On an actuator's screw shaft, a spacer has to pass thrust from the output gear to the bearing behind it.
- Shaft: Ø10.01, turning at up to 100 rpm; the spacer turns with it.
- Distance from the gear's rear face to the bearing's inner ring: 8.4 mm. This sets the gear's place, so both faces must be square.
- The inner ring's face runs from Ø10.6 to Ø14.8.
- A neighbouring gear wheel, Ø27.1 over its teeth, turns about an axis 20 mm from the shaft's, and lies beside the spacer.
- Thrust: up to 4500 N when the actuator jams, on top of a clamping force of about 3750 N from the shaft's nut.
- Runs in grease inside a sealed housing.
- Quantity: 40,000 a year.

This is a plain ring in compression, greased and out of the weather, so free-cutting steel turned from bar is enough. The parted end is faced as well, because both ends carry thrust.

The outside diameter is the one real choice. The passing wheel leaves 20 − 13.55 = 6.45 mm of radius. At 12.2 mm across, the bush clears the teeth by 0.35 mm and uses nearly all the room there is.

The bore is 10.1 mm. It slides over the shaft with about 0.1 mm of play, as the end faces and not the bore do the work. Against the bearing, whose face starts at 10.6 mm, 28.7 mm² of the ring bears. If clamping and thrust simply add up, which is the worst they can do, the pressure there is 8250/28.7 = 288 MPa, below the yield of cold-drawn bar. The length is the given 8.4 mm.

The part in FreeCAD (millimetres):

```python
"""Drive bush. Lies between the output gear and the bearing's inner ring."""

import FreeCAD as App
import Part
from FreeCAD import Vector

SHANK_D = 10
DRIVE_BUSH_BORE = SHANK_D + 0.1
OUTPUT_Z, OUTPUT_W = 51, 8.2
BEARING_Z = 67.6
DRIVE_BUSH_D = 12.2

length = BEARING_Z - OUTPUT_Z - OUTPUT_W
bush = Part.makeCylinder(DRIVE_BUSH_D / 2, length)
bore = Part.makeCylinder(DRIVE_BUSH_BORE / 2, length + 2, Vector(0, 0, -1))

result = bush.cut(bore)
Part.show(result)
```
